Steel strap, 19 to 32 mm wide and 0.5 to 0.9 mm thick, is pulled through a hand tensioner by this wheel, which presses it on a smooth hardened plug.

- Sits on a shaft of 19.96 mm diameter with two flats 16.5 mm apart, which drives it with 80 N m.
- Runs between a bearing hub and the frame's wall, 30 mm apart. The hub is 26 mm across; the wall is wide, and cutting edges must not touch it.
- With no strap in, the axis stands 17.6 mm above the plug, and the wheel must just clear it.
- Pressed down with 100 N at first, then up to 9.9 kN.
- Must not slip on oily or scaled strap.
- A wear part: 3,000 a year, plus spares.

The first bite comes from only 100 N, so the teeth must end in points, not lands. Right- and left-handed hobbing leaves four-sided pointed teeth, 74 to a row and 1.2 mm deep. The crossed cuts also hold the strap against creeping sideways.

The diameter is 35 mm, which leaves 0.1 mm over the bare plug. At 80 N m the rim pulls with 80 / 0.0175 = 4.6 kN.

The points have to stay sharp on steel strap, so the wheel is O1 tool steel, hardened to 60 HRC. It is turned, broached and hobbed while soft.

The toothed part is 26.4 mm wide. A smooth hub, 26 mm across and 2.8 mm long, fills the rest on the wall's side, so the teeth never reach the frame. Total length is 29.2 mm, with 0.8 mm of end play. The bore has matching flats with 0.1 mm of play, so a worn wheel slides off by hand.

The part in FreeCAD (millimetres):

```python
"""Feedwheel."""

import math
import FreeCAD as App
import Part
from FreeCAD import Vector

HUB_D = 26
END_PLAY = 0.4
SHAFT_D = 20
FLATS = 16.5
DRIVE_PLAY = 0.1
WHEEL_TEETH = 74
WHEEL_MODULE = 0.4
WHEEL_HELIX = 30
WHEEL_ROWS = 21
TOOTH_DEPTH = 1.2
WHEEL_D = WHEEL_MODULE * (WHEEL_TEETH / math.cos(math.radians(WHEEL_HELIX)) + 2)
WHEEL_W = WHEEL_ROWS * math.pi * WHEEL_MODULE / 2 / math.sin(math.radians(WHEEL_HELIX))
BUSH_L = 15
WALL = (-3, 7)
NEAR_BOSS = -48
WHEEL_FACES = (NEAR_BOSS + BUSH_L + END_PLAY, WALL[0] - END_PLAY)


def polar(r, angle, about=(0, 0, 0)):
    a = math.radians(angle)
    return Vector(*about) + Vector(r * math.cos(a), r * math.sin(a), 0)


def drive_bore(z, length):
    r = (SHAFT_D + DRIVE_PLAY) / 2
    y = (FLATS + DRIVE_PLAY) / 2
    x = math.sqrt(r**2 - y**2)
    wire = Part.Wire([
        Part.Arc(Vector(x, -y, z), Vector(r, 0, z), Vector(x, y, z)).toShape(),
        Part.LineSegment(Vector(x, y, z), Vector(-x, y, z)).toShape(),
        Part.Arc(Vector(-x, y, z), Vector(-r, 0, z), Vector(-x, -y, z)).toShape(),
        Part.LineSegment(Vector(-x, -y, z), Vector(x, -y, z)).toShape(),
    ])
    return Part.Face(wire).extrude(Vector(0, 0, length))


# Right- and left-handed cuts leave rows of pointed, four-sided teeth; the cuts' flat floors are drawn as vees
def node(i, row):
    return polar(WHEEL_D / 2 - (i + row) % 2 * TOOTH_DEPTH, (i + 1) * 180 / WHEEL_TEETH, (0, 0, WHEEL_W * (row / WHEEL_ROWS - 0.5)))


nodes = [(i, row) for row in range(WHEEL_ROWS) for i in range(2 * WHEEL_TEETH)]
cuts = [[node(i + (i + row + 1) % 2, row), node(i + (i + row) % 2, row + 1), node(i + (i + row + up) % 2, row + up)] for i, row in nodes for up in (0, 1)]
ends = [[node(i, row) for i in range(2 * WHEEL_TEETH)] for row in (0, WHEEL_ROWS)]
faces = [Part.Face(Part.makePolygon(corners + corners[:1])) for corners in cuts + ends]
toothed = Part.Solid(Part.Shell(faces))

hub = Part.makeCylinder(
    HUB_D / 2,
    WHEEL_FACES[1] - WHEEL_FACES[0] - WHEEL_W,  # keeps the teeth off the frame
    Vector(0, 0, -WHEEL_W / 2),
    Vector(0, 0, -1),
)

result = toothed.fuse(hub).cut(drive_bore(-WHEEL_W, 2 * WHEEL_W))
Part.show(result)
```
